A 32 mm air cylinder needs a guide and seal where its rod passes through the bore's floor. The rod is 9.95 mm in diameter and strokes 30 mm. The floor is 7.5 mm thick with an 18 mm hole, chamfered 0.5 mm on the bore side, and the piece has to be fitted from the bore side. Pressure on that side reaches 8 bar; on the other is a greased linkage chamber.

At the end of the stroke the piston's face stops 0.5 mm from the floor, with a recess 22.6 mm across at its centre. In that recess sits a rubber buffer ring, 12 mm inside and 20 mm outside, whose free face would end 1.6 mm from the floor. It should land on this piece and be squeezed by 0.1 mm. We build 600 cylinders a year.

The rod slides directly in the piece, so I turn it from phosphor bronze and bore it 10 mm, for 0.05 mm play.

A 22 mm flange seats on the bore's floor. Air pressure pushes it there, so the press fit does not carry that load. The flange is 1.7 mm thick, which gives the buffer its 0.1 mm squeeze, and its opening is 12 mm, so the whole buffer ring lands on metal.

Only 3.5 mm behind the flange is a press seat, 18.03 mm. The rest is a 17.9 mm pilot that carries an O-ring into the hole before the press begins. The rod's 10 x 14 lip seal sits in a groove near the flange and the O-ring further back, so the two grooves do not thin the same wall: 2 mm remains outside the seal and 2.8 mm inside the O-ring. That leaves 4.5 mm of plain guide. It is short, so the linkage must keep side load off the rod.

CAD program (CadQuery, mm):

```python
"""Rod bush. Along z, from its end at the linkage chamber; the bore's floor is at z = 7.5, under the flange. A pilot carries the O-ring in; the seat behind the flange is the press fit."""

import cadquery as cq

EDGE = 0.3  # broken edges
CHANNEL_FRONT = 74.5  # the floor's chamber side, from the housing's rear face
LEAD_IN = 0.5
PRESS = 0.03
BORE_FLOOR = 82  # the floor's bore side, from the same face
RING_GROOVE_W = 2
RING_GROOVE_DEPTH = 1.2
ROD_D = 10
GLAND_D, GLAND_FLANGE_D, GLAND_FLANGE_T, GLAND_PRESS_L, GLAND_PILOT_D, GLAND_RING_AT = 18, 22, 1.7, 3.5, 17.9, 1.2
GLAND_L = BORE_FLOOR - CHANNEL_FRONT + GLAND_FLANGE_T
ROD_SEAL_D = 14
ROD_SEAL_GROOVE_W = 3.2
GLAND_LIP_D = 12
GLAND_LIP_T = 1.2


def groove(r, root, at, width):
    """Section of a groove, in rising z."""
    return [(r, at), (root, at), (root, at + width), (r, at + width)]


pilot, seat, flange, bore = GLAND_PILOT_D / 2, (GLAND_D + PRESS) / 2, GLAND_FLANGE_D / 2, ROD_D / 2
shoulder, lip = GLAND_L - GLAND_FLANGE_T, GLAND_L - GLAND_LIP_T
section = [
    (bore + EDGE, 0), (pilot - LEAD_IN, 0), (pilot, LEAD_IN),
    *groove(pilot, GLAND_D / 2 - RING_GROOVE_DEPTH, GLAND_RING_AT, RING_GROOVE_W),
    (pilot, shoulder - GLAND_PRESS_L - LEAD_IN), (seat, shoulder - GLAND_PRESS_L), (seat, shoulder),
    (flange, shoulder), (flange, GLAND_L - EDGE), (flange - EDGE, GLAND_L),
    (GLAND_LIP_D / 2, GLAND_L), (GLAND_LIP_D / 2, lip),
    (ROD_SEAL_D / 2, lip), (ROD_SEAL_D / 2, lip - ROD_SEAL_GROOVE_W),
    (bore, lip - ROD_SEAL_GROOVE_W), (bore, EDGE),
]
bush = cq.Workplane("XZ").polyline(section).close().revolve(360, (0, 0, 0), (0, 1, 0))

result = bush
```
